Low on the right side of a floor robot is the way out for its litter tray and roller. It needs a door that anyone can pull off and put back. Datum: floor under the body's centre, x left, y rearward, z up.
- The body's surface there is |x/198|⁷ + |y/267|⁷ = 1 in front of the centre, with 270 in place of 267 behind it. The door fills it from y −124 to 35 and z 42 to 117.
- A steel flange inside has its outer face at x −191. Magnets of 10 × 3 mm hold on it at y −78 and 26, z 108. It has 4.5 mm holes at y −90 and −66, z 111, and is 3 mm thick.
- The tray's pull tab ends at x −187; the shut door keeps the tray from sliding out.
- Daily handling, wet floors, kicks. 3,000 a year.

The door is a gently curved panel with a few seats on its back: one PC-ABS moulding, 3 mm thick, pulled sideways. It continues the body's surface, and the tray can move only 8 mm before it meets the wall.

Two bosses, 14 mm across at their faces, stand against the flange at x −191. Each has a 10.1 mm pocket, 3 mm deep, so its magnet lies flush and touches steel.

Two pegs, 4 mm at the tip, enter the flange's holes by its full 3 mm. They stop the door from sliding down or along when it is kicked, which magnets alone resist poorly. Both pegs are near one magnet, so the other end can be swung away first.

At the middle of the lower edge a round notch, 7 mm high and about 38 mm wide, lets fingers in behind the panel.

The part in FreeCAD (millimetres):

```python
"""Right service door."""

import math

import FreeCAD as App
import Part
from FreeCAD import Vector

SIDES = (1, -1)  # left, right
WALL = 3
FAR = 700  # beyond the whole robot
BASE = ((42, 198, 267, 270, 7), (117, 198, 267, 270, 7))
BASE_Z = BASE[0][0]
DOOR_Y, DOOR_MAGNETS, DOOR_PEGS, MAGNET_Z = (-124, 35), (-78, 26), (-90, -66), 108
SILL_X = 191
X = Vector(1, 0, 0)
Z = Vector(0, 0, 1)


def tan(degrees):
    return math.tan(math.radians(degrees))


def polar(radius, degrees):
    return radius * math.cos(math.radians(degrees)), radius * math.sin(math.radians(degrees))


def posts(points, length, d, draft=0):
    """A round boss from each point along x; with draft it widens on its way."""
    if draft:
        return [Part.makeCone(d / 2, d / 2 + length * tan(draft), length, p, X) for p in points]
    return [Part.makeCylinder(d / 2, length, p, X) for p in points]


def girth(z, angle, inset=0):
    """A point of the base's skin, by its angle round the body from +x, moved in by a wall of that thickness."""
    if inset:
        along = girth(z, angle + 0.1) - girth(z, angle - 0.1)
        out = along.cross(Z).normalize()
        return girth(z, angle) - out * inset
    half, forward, back, n = BASE[0][1:]
    u, v = polar(1, angle)
    size = (abs(u) ** n + abs(v) ** n) ** (1 / n)
    return Vector(u / size * half, v / size * (back if v > 0 else forward), z)


def section(z, inset=0, steps=24):
    """The skin's outline at a height: a rear and a front curve."""
    edges = []
    for way in SIDES:
        points = [girth(z, 90 - 90 * way + 180 * k / steps, inset) for k in range(steps + 1)]
        pace = abs(points[1].y)
        curve = Part.BSplineCurve()
        curve.interpolate(
            Points=points,
            Parameters=[float(k) for k in range(steps + 1)],
            InitialTangent=Vector(0, way * pace, 0),
            FinalTangent=Vector(0, -way * pace, 0),
        )
        edges.append(curve.toShape())
    return Part.Wire(edges)


def skin(inset=0):
    """The solid inside the skin; with inset, the room behind its wall, which runs out at both ends."""
    past = 0.3 if inset else 0
    z0, z1 = BASE[0][0] - past, BASE[-1][0] + past
    return Part.makeLoft([section(z0, inset), section(z1, inset)], True, True)


def base_wall(y0, y1, x0=-FAR):
    """The stretch of the base's wall between two stations."""
    stretch = Part.makeBox(FAR - x0, y1 - y0, FAR, Vector(x0, y0, 0))
    return skin().cut(skin(WALL)).common(stretch)


def make_left_service_door():
    seats = [Vector(SILL_X, y, MAGNET_Z) for y in DOOR_MAGNETS]
    pegs = [Vector(SILL_X - 3, y, MAGNET_Z + 3) for y in DOOR_PEGS]
    door = base_wall(*DOOR_Y, 0)
    door = door.multiFuse(posts(seats, 5, 14, 1) + posts(pegs, 8, 4, 1))
    for hole in posts(seats, 3, 10.1):
        door = door.cut(hole)
    notch = Vector(SILL_X, sum(DOOR_Y) / 2, BASE_Z - 23)
    door = door.cut(Part.makeCylinder(30, 10, notch, X))  # finger notch
    return door.removeSplitter()


piece = make_left_service_door()

result = piece.mirror(Vector(0, 0, 0), X)
Part.show(result)
```
